With its air off, a carriage that wraps round a bridge beam could be pulled up at the front by someone lifting the tool. A catch under the beam must stop it, without touching in normal running. Distances run back from the carriage's tool face: its front plate is 36 mm thick, and the beam begins at 37 mm. The beam's underside is 2 mm above the plate's lower edge. That edge has M4 threads at 10 and 27 mm, 6 mm in from the plate's end. Allow for 300 N of lift, shared by two catches. Workpieces pass 37 mm below the plate. At two per machine the need is 100 a year.

A plain bar under the plate does this. It is 62 mm long, so it reaches 25 mm under the beam, and its flat top keeps the 2 mm running gap by itself.

I mill it from 6061 bar, 12 mm wide and 10 mm deep. The 12 mm puts its side flush with the plate's end. Two M4 screws come from below, with their heads sunk 5 mm so that nothing hangs lower than the bar.

The weakest section is at the rear screw, where hole and counterbore leave a section modulus of about 77 mm³. With 150 N at the tip, 35 mm away, the stress is 150 x 35 / 77 = 68 MPa, a quarter of the alloy's yield strength. It is a catch for handling and isn't meant to take a crash.

The part in CadQuery (millimetres):

```python
"""Keeper bar."""

import cadquery as cq

METRIC = {3: (0.5, 3.4, 6.5, 5.5, 2.5), 4: (0.7, 4.5, 8, 7, 3), 5: (0.8, 5.5, 9.5, 8.5, 4), 6: (1, 6.6, 11, 10, 5), 8: (1.25, 9, 15, 13, 6), 10: (1.5, 11, 18, 16, 8)}
PLATE_SINK = 5
KEEPER_W = 12
KEEPER_L = 62
KEEPER_H = 10
KEEPER_SCREWS = (10, 27)

_, hole, bore, *_ = METRIC[4]

bar = (
    cq.Workplane("XY", origin=(0, 0, -KEEPER_H))
    .box(KEEPER_W, KEEPER_L, KEEPER_H, centered=(True, False, False))
    .copyWorkplane(cq.Workplane("YX", origin=(0, 0, -KEEPER_H)))
    .pushPoints([(y, 0) for y in KEEPER_SCREWS])
    .cboreHole(hole, bore, PLATE_SINK)
)

result = bar
```
